- Carries refrigerant from one tube of an evaporator coil to the next.
- The two copper tubes are parallel, 40 mm apart between centres, and end in one plane, which is the datum. Their bore is 8.03 mm for at least the first 10 mm.
- The joints must stay tight for the product's life.
- A duct wall stands 41 mm beyond the tube ends.
- Refrigerant R600a; design pressure 1 MPa.
- Temperatures from below freezing to 60 °C, with condensate on the outside.
- Quantity: 1,000 a year, one per coil.

With the tubes' bore given, the simplest joint is a smaller tube pushed into each end. Standard 7.94 mm copper tube leaves 0.09 mm across the diameter, a gap that brazing alloy fills by capillary action. No end has to be belled.

The U has a 20 mm centre-line radius, half the tube spacing. That is 2.5 tube diameters, gentle enough for a plain bender. Each leg is 16 mm long: 10 mm goes into the coil and 6 mm stays straight outside, so the bend's distorted part keeps clear of the joint. The U reaches 30 mm beyond the tube ends, which leaves 11 mm to the duct wall.

The 0.75 mm wall is ample for pressure: 1 x 6.44 / (2 x 0.75) = 4.3 MPa.

CAD program (OpenSCAD, mm):

```openscad
// Return bend. Its mouths lie on x = 0, 10 mm inside the coil's tubes;
// the datum, the plane of the tube ends, is x = 10.

$fn = 128;

ROW_PITCH = 40;
SMALL_TUBE = 7.938;
TUBE_WALL = 0.75;
RETURN_LEG = 16;
d = SMALL_TUBE;
leg = RETURN_LEG;
eps = 0.01;

y = ROW_PITCH / 2;

module tube_section() {
    difference() {
        circle(d / 2);
        circle(d / 2 - TUBE_WALL);
    }
}

union() {
    // straight legs, run slightly into the bend
    for (side = [-1, 1])
        translate([0, side * y, 0])
            rotate([90, 0, 90])
                linear_extrude(leg + eps)
                    tube_section();

    // half-turn bend
    translate([leg, 0, 0])
        rotate([0, 0, -90])
            rotate_extrude(angle = 180)
                translate([y, 0])
                    tube_section();
}
```
